A gripper jaw slides in and out of its housing among coolant and fine grit. This part closes the gap around it. Depths are from the housing's outer flat.

- Seat in the housing: 33 mm rounded square, 12 mm corners, 4 mm deep.
- Groove at the bottom of the seat: 0.8 mm deep all round, 1.6 mm wide.
- Jaw: smooth steel, 28.8 mm square with 9.9 mm corners, sliding 10 mm.
- The finger on the jaw comes to within 3 mm of the flat.
- It must keep liquid out and grease in, and scrape off grit.
- It is fitted and changed from outside, over the jaw, without screws or glue.
- Mineral grease, 5 to 60 °C.
- 2,400 a year.

Grease and coolant suit nitrile, and a closed ring with inner lips is natural work for a two-part rubber mould. The flexible ring strips off the core over its own lips.

Two lips share the work. The inner one seals: the wall there is 2.5 mm free and 2.1 mm fitted, a squeeze of 16%. The outer one reaches only 0.15 mm into the jaw and scrapes. The relief between them holds grease and lets both flex.

A heel, 0.7 mm proud and 1.5 mm wide, snaps into the housing's groove. The bore is relieved behind it, so the heel can fold inward over the jaw during fitting. Outside, the wiper stands 1.3 mm proud, which leaves 1.7 mm to the finger at its closest.

CAD program (CadQuery, mm):

```python
"""Wiper. Drawn free, its two lips a little inside the jaw; its origin is in the plane of the housing's outer flat, and z points outward."""

import cadquery as cq

EDGE = 0.4
WINDOW, JAW_R = 29, 10
NOSE_CLEAR = 0.1
WIPER_WALL = 2
WIPER_PROUD = 1.3
WIPER_ROUND = 1.1
WIPER_SEAT, HEEL_OUT, HEEL_W, HEEL_PLAY = 4, 0.8, 1.6, 0.1
LIP_IN, LIP_BACK, LIP_LAND, LIP_RAMP = 0.4, 1.3, 0.3, 0.9  # sealing lip, squeezed 16% between the jaw's nose and the seat
SCRAPER_IN, LIP_RELIEF = 0.15, 0.7  # scraping lip; the relief lets both lips flex and the heel fold in over the jaw


def window(z, grow=0):
    """A rounded square at height z: 29 mm with 10 mm corners, larger all round by grow."""
    side = WINDOW + 2 * grow
    outline = cq.Sketch().rect(side, side).vertices().fillet(JAW_R + grow).reset()
    return outline.moved(cq.Location(cq.Vector(0, 0, z)))


heel = (
    cq.Workplane("XY")
    .placeSketch(window(-WIPER_SEAT, WIPER_WALL + HEEL_OUT - HEEL_PLAY))
    .extrude(HEEL_W - HEEL_PLAY)
    .faces("<Z").edges().chamfer(EDGE)
)
wall = (
    cq.Workplane("XY")
    .placeSketch(window(-WIPER_SEAT, WIPER_WALL))
    .extrude(WIPER_SEAT + WIPER_PROUD)
)
wiper = heel.union(wall).faces(">Z").edges().fillet(WIPER_ROUND)

inner, outer = -LIP_BACK - LIP_LAND, -LIP_BACK
bore = [(-WIPER_SEAT, LIP_RELIEF), (inner - LIP_RAMP, LIP_RELIEF), (inner, -LIP_IN), (outer, -LIP_IN), (outer + LIP_RAMP, LIP_RELIEF),
        (WIPER_PROUD - LIP_LAND, -SCRAPER_IN), (WIPER_PROUD, -SCRAPER_IN)]
opening = (
    cq.Workplane("XY")
    .placeSketch(*[window(z, grow - NOSE_CLEAR) for z, grow in bore])
    .loft(ruled=True)
)

result = wiper.cut(opening)
```
